The battery hatch of a survey drone is a thin plastic shell, 0.8 mm thick and open below. It needs a stiff rim to keep its shape and press on its seal. Positions are in mm aft of the nose and above the floor.

- The rim lies inside the shell, with its top at height 279. There the shell is about 87 wide at 150, 163 at 250, 179 at 370, 170 at 500 and 156 at 588, where the rim ends. It closes to a round tip in front.
- A 2 mm upright wall is glued on top, from 585 to 587.
- A foam strip 3 wide sticks underneath, 2.5 in from the edge, and pushes back with 0.045 N per mm.
- A latch tongue 24 wide is glued underneath, from 17 to 31 behind the tip.
- Two battery packs, together 126 wide, rise through the rim from 233 to 423.
- Damp air; 150 a year.

The rim has to be flat, stiff and light, and its outline is a free curve. Routed 2 mm plywood gives all of that from a flat sheet with no tool, and varnish keeps the damp out.

The outside follows the shell at the height of the rim's top face. The band is 8 mm wide. The foam strip takes the middle 3 mm of it and has 2.5 mm of wood on either side, so it can't slip off an edge. At the back the band is 8.7 mm wide; it runs straight across and gives the upright wall a full seat.

The opening leaves the packs free on both sides. In front it doesn't follow the tip but ends in a straight edge 32 mm behind it. That leaves a solid nose, so the tongue, which ends at 31 mm, is glued over its whole length. A band of 8 mm there would give it almost nothing to hold.

CAD program (build123d, mm):

```python
"""Hatch frame, the hatch's rim. x runs across, y aft from the nose; z = 0 is the rim's underside, 277.1 above the floor."""

import functools
import math
from bisect import bisect
from build123d import *

BOND = 0.15  # glue line between a skin and what it covers
PLATE = 2  # plywood and laminate sheet
HATCH_WALL = 0.8
HULL = [
    (0, 0, 212, 212, 212, 2, 2),
    (10, 15, 203, 220, 211, 2, 2),
    (35, 34, 198, 233, 213, 2, 2),
    (80, 57, 191, 256, 217, 2, 2.1),
    (150, 80, 183, 290, 222, 2.1, 2.3),
    (250, 94, 175, 327, 228, 2.15, 2.4),
    (370, 97, 169, 351, 230, 2.15, 2.4),
    (500, 92, 164, 355, 228, 2.15, 2.4),
    (630, 83, 163, 339, 223, 2.15, 2.4),
    (760, 72, 165, 310, 216, 2.15, 2.4),
    (900, 59, 168, 275, 208, 2.1, 2.3),
    (1050, 45, 170, 245, 201, 2.1, 2.2),
    (1200, 34, 169, 226, 196, 2, 2),
    (1330, 28, 166, 220, 193, 2, 2),
    (1400, 27, 165, 219, 192, 2, 2),
    (1440, 27, 165, 219, 192, 2, 2),
]
HATCH_Z = 275
RAIL_WIDTH = 8
HATCH_FRAME_BACK = 588
GASKET = 3
GASKET_SQUEEZE = 0.9
CUT = Mode.SUBTRACT


def curve(xs, ys):
    """The natural cubic spline through the points, as a function."""
    steps = [b - a for a, b in zip(xs, xs[1:])]
    rates = [(b - a) / h for a, b, h in zip(ys, ys[1:], steps)]
    gain, load = [0], [0]
    for k in range(1, len(steps)):
        pivot = 2 * (steps[k - 1] + steps[k]) - steps[k - 1] * gain[-1]
        gain.append(steps[k] / pivot)
        load.append((6 * (rates[k] - rates[k - 1]) - steps[k - 1] * load[-1]) / pivot)
    bends = [0]
    for g, f in zip(gain[::-1], load[::-1]):
        bends.insert(0, f - g * bends[0])

    def value(x):
        k = min(max(bisect(xs, x) - 1, 0), len(steps) - 1)
        t = (x - xs[k]) / steps[k]
        return ys[k] + t * (ys[k + 1] - ys[k]) - steps[k] ** 2 * t * (1 - t) * ((2 - t) * bends[k] + (1 + t) * bends[k + 1]) / 6

    return value


def faired(rows, scale=lambda s: s):
    """A function that gives the row at any station."""
    columns = [curve([scale(r[0]) for r in rows], [r[k] for r in rows]) for k in range(1, len(rows[0]))]
    return lambda s: [column(scale(s)) for column in columns]


def spaced(a, b, count, crowd=1.0):
    """Stations from a to b, closer together near a if crowd is over 1."""
    return [a + (b - a) * (k / (count - 1)) ** crowd for k in range(count)]


hull_row = faired(HULL, math.sqrt)


@functools.cache
def hull_section(y, depth=0.0):
    """The fuselage's row at y, 'depth' under the outside."""
    row, ahead = hull_row(y), hull_row(y + 0.01)
    return [v + way * depth * math.hypot(1, (w - v) / 0.01) for v, w, way in zip(row, ahead, (-1, 1, -1, 0, 0, 0))]


def half_width(y, z, depth=0.0):
    half, low, high, widest, above, below = hull_section(y, depth)
    power, height = (above, high - widest) if z > widest else (below, widest - low)
    return half * (1 - (abs(z - widest) / height) ** power) ** (1 / power)


IN_HATCH = HATCH_WALL + BOND


def eased(sketch, radius=1.1):
    """The sketch with the cutter's radius in its inside corners."""
    face, corners = sketch.faces()[0], []
    for vertex in face.vertices():
        at, edges = Vector(vertex), [e for e in face.edges() if any(vertex.is_same(v) for v in e.vertices())]
        ways = [e % (0 if (e @ 0 - at).length < 1e-4 else 1) for e in edges]
        hollow = sum(face.is_inside(at + Vector(0.3, 0).rotate(Axis.Z, a)) for a in range(7, 360, 30)) > 6
        if len(ways) == 2 and abs(ways[0].dot(ways[1])) < 0.9 and hollow:
            corners.append(vertex)
    return face.fillet_2d(radius, corners) if corners else face


def plate(sketch, thickness=PLATE):
    face = eased(sketch)
    with BuildPart() as part:
        extrude(face, amount=thickness, dir=(0, 0, 1))
    return part.part


def above(z, half=150, depth=300):
    return Face.make_rect(2 * half, depth, Plane((0, z + depth / 2)))


def crossing(function, level, low, high):
    """Where a function that only rises or only falls reaches a level."""
    while high - low > 0.001:
        middle = (low + high) / 2
        low, high = (middle, high) if (function(middle) < level) == (function(low) < level) else (low, middle)
    return low


def level_nose(z, depth):
    return crossing(lambda y: hull_section(y, depth)[2], z, 60, 250)


def level_outline(z, back, depth, inset=0.0):
    """The skin's inside at the height z, from the nose to the station 'back', drawn in all round by 'inset'."""
    nose, port = level_nose(z, depth), []
    for y in spaced(nose, back - inset, 20, 2)[1:]:
        x = half_width(y, z, depth)
        port.append(Vector(x, y) - Vector(0.01, x - half_width(y + 0.01, z, depth)).normalized() * inset)
    with BuildSketch() as sketch:
        with BuildLine():
            edge = Spline(*[(-p.X, p.Y) for p in port[::-1]], (0, nose + inset), *port)
            Line(edge @ 1, edge @ 0)
        make_face()
    return sketch.sketch


HATCH_FRAME_Z = HATCH_Z + GASKET - GASKET_SQUEEZE
HATCH_FRAME_TOP = HATCH_FRAME_Z + PLATE
HOOK_Y = level_nose(HATCH_FRAME_TOP, IN_HATCH) + RAIL_WIDTH + 6  # the edge in the fuselage that the tongue hooks under, 14 behind the tip; this rim's own opening begins 18 further aft


def hatch_outline(inset):
    return level_outline(HATCH_FRAME_TOP, HATCH_FRAME_BACK, IN_HATCH, inset)


outline, window = hatch_outline(0), hatch_outline(RAIL_WIDTH) & above(HOOK_Y + 18, depth=500)
with BuildSketch() as sketch:
    add(outline)
    add(window, mode=CUT)

result = plate(sketch.sketch)
```
